- Floor of a benchtop press with a loader; it keeps all units in line. Datum: its middle, x right, y back.
- Travel actuator: 65 x 670 mm, middle at (-15, -26), M4 at 200 pitch in two rows 42.6 apart. Second guide rail: 15 x 640 mm, middle at (-6, -215), M4 at 60 pitch. The two must be parallel.
- Anvil at (0, 118): M5 at y ±22, 4 mm dowels at x ±27.
- Press stand, 60 x 72 mm, at (0, 265): M5 on 18 x 44, dowels at y ±29.
- Two racks at (±232.5, 234): M5 on 124 x 42, dowels at x ±90.
- Small brackets, rail stops and cable clips also screw down.
- Pressing pulls the stand up and pushes the anvil down with 480 N.
- Rubber feet with M6 studs, 7 mm long, carry it.
- Room: 950 x 850 mm. Dry laboratory. 10 a year.

The plate has to be flat, hold threads and keep two long guides parallel. I laser cut it from 10 mm 6061-T6, 750 x 730 mm with 15 mm corners, and anodise it.

Two seats, 2 mm deep, take the actuator and the rail. Each is 0.5 mm wider than its guide, which is pushed against the far edge. Both seats and the dowel holes are cut in one set-up, so parallelism comes from the machine and not from the fitter. The seats run 3.5 mm past each end, so their round corners don't touch the guides.

The press force bends the plate between anvil and stand. At the stand's front edge, 480 N x 111 mm on a strip only 100 mm wide gives 32 MPa, which is low for this alloy.

All screws go into threads right through the plate. Of the nine feet, three stand under the actuator, where the moving weight runs.

CAD program (CadQuery, mm):

```python
"""Base plate. The two seats are milled and the dowel holes reamed in one set-up; actuator and rail lie against the far edges of their seats."""

import cadquery as cq

DOWEL_L = 10
DOWEL_PILOT = 3.8
PRESSED = 3.98
BASE_L, BASE_W, BASE_T, BASE_R = 750, 730, 10, 15
FOOT_X = 340
FOOT_Y = 320
MID_FOOT_X = 300
SEAT_DEEP, SEAT_R, SEAT_ROOM = 2, 3.5, 0.5  # milled seats of the actuator and the support rail
SPARE_HOLES = [(s * x, y) for s in (-1, 1) for x, y in ((310, 123), (70, 226))]
RAIL_PITCH = 20
SUPPORT_W = 15
SUPPORT_L = 640
SUPPORT_PITCH = 60
SUPPORT_X, SUPPORT_Y = -6, -215
STOP_L = 14
X_Y, X_FROM, X_TO = -26, -350, 320
X_W = 65
X_MID = (X_FROM + X_TO) / 2
X_BOX_AT = (-348, -118)
X_BOX_SCREW = 32
CHAIN_Y = -279
CHAIN_PITCH = 25
CHAIN_BEND_X = 108
CHAIN_LOWER = 16
CHAIN_SCREW = 23
CHAIN_FIXED_X = CHAIN_BEND_X - CHAIN_LOWER * CHAIN_PITCH
POST_T = 28
P_BACK = 251
STAND_DOWEL = 29
ANVIL_DOWEL = 27
STAND_Y, STAND_SCREWS = P_BACK + POST_T / 2, (18, 44)
ANVIL_Y = 118
CLIP_X = -46
CLIPS_Y = (250, 345)
CLIP_SCREW = 9
RACK_X = 232.5
RACK_Y = 195
RACK_D = 78
RACK_BOLTS = (124, 42)
RACK_DOWEL = 90


def grid(a, b, x=0, y=0):
    """The corners of a rectangle a x b about (x, y)."""
    return [(x + i * a / 2, y + j * b / 2) for i in (-1, 1) for j in (-1, 1)]


def pair(x, y=0):
    return [(-x, y), (x, y)]


def rail_holes(length, pitch=RAIL_PITCH):
    count = int((length - 10) // pitch) + 1
    return [pitch * (k - (count - 1) / 2) for k in range(count)]


FEET = grid(2 * FOOT_X, 2 * FOOT_Y) + [(0, -FOOT_Y), (0, FOOT_Y + 10), (0, X_Y)] + pair(MID_FOOT_X, X_Y)  # three stand under the actuator
X_BOLTS = [(X_MID + 200 * (k - 1.5), s * 21.3) for k in range(4) for s in (-1, 1)]
X_BOX_SCREWS = [(0, -X_BOX_SCREW), (0, X_BOX_SCREW)]
CHAIN_FIXED = [(CHAIN_FIXED_X - 26, CHAIN_Y + s * CHAIN_SCREW) for s in (-1, 1)]
STOPS = [(SUPPORT_X + s * (SUPPORT_L + STOP_L) / 2, SUPPORT_Y) for s in (-1, 1)]
ANVIL_SCREWS = [(0, -22), (0, 22)]
CLIP_SCREWS = [(CLIP_X - CLIP_SCREW, y) for y in CLIPS_Y]
STAND_DOWELS, ANVIL_DOWELS, RACK_DOWELS = [(0, -STAND_DOWEL), (0, STAND_DOWEL)], pair(ANVIL_DOWEL), pair(RACK_DOWEL, RACK_D / 2)
BASE_DOWELS = [(x, STAND_Y + y) for x, y in STAND_DOWELS] + [(x, ANVIL_Y + y) for x, y in ANVIL_DOWELS] + [(s * RACK_X + x, RACK_Y + y) for s in (-1, 1) for x, y in RACK_DOWELS]


def block(length, width, height, r):
    """A block standing on z = 0, its upright edges rounded."""
    return cq.Workplane("XY").box(length, width, height, centered=(True, True, False)).edges("|Z").fillet(r)


piece = block(BASE_L, BASE_W, BASE_T, BASE_R)
for x, y, length, width in ((X_MID, X_Y, X_TO - X_FROM, X_W), (SUPPORT_X, SUPPORT_Y, SUPPORT_L, SUPPORT_W)):
    seat = block(length + 2 * SEAT_R, width + SEAT_ROOM, SEAT_DEEP, SEAT_R)
    piece = piece.cut(seat.translate((x, y - SEAT_ROOM / 2, BASE_T - SEAT_DEEP)))

rail = [(SUPPORT_X + x, SUPPORT_Y) for x in rail_holes(SUPPORT_L, SUPPORT_PITCH)]
box = [(X_BOX_AT[0] + x, X_BOX_AT[1] + y) for x, y in X_BOX_SCREWS]
racks = [p for s in (-1, 1) for p in grid(*RACK_BOLTS, s * RACK_X, RACK_Y + RACK_D / 2)]
press = grid(*STAND_SCREWS, 0, STAND_Y) + [(x, ANVIL_Y + y) for x, y in ANVIL_SCREWS]

piece = (
    piece.faces(">Z").workplane(origin=(0, 0, BASE_T))
    .pushPoints(FEET).hole(6)
    .pushPoints([(x, X_Y + y) for x, y in X_BOLTS] + rail + CHAIN_FIXED + box + CLIP_SCREWS).hole(4)
    .pushPoints(STOPS + SPARE_HOLES + racks + press).hole(5)
    # dowel holes with their lead-in; the pilot hole runs on and a pressed dowel stops on the step
    .pushPoints(BASE_DOWELS).cskHole(PRESSED, PRESSED + 0.6, 90, depth=DOWEL_L / 2)
    .pushPoints(BASE_DOWELS).hole(DOWEL_PILOT, DOWEL_L / 2 + 0.6)
)

result = piece
```
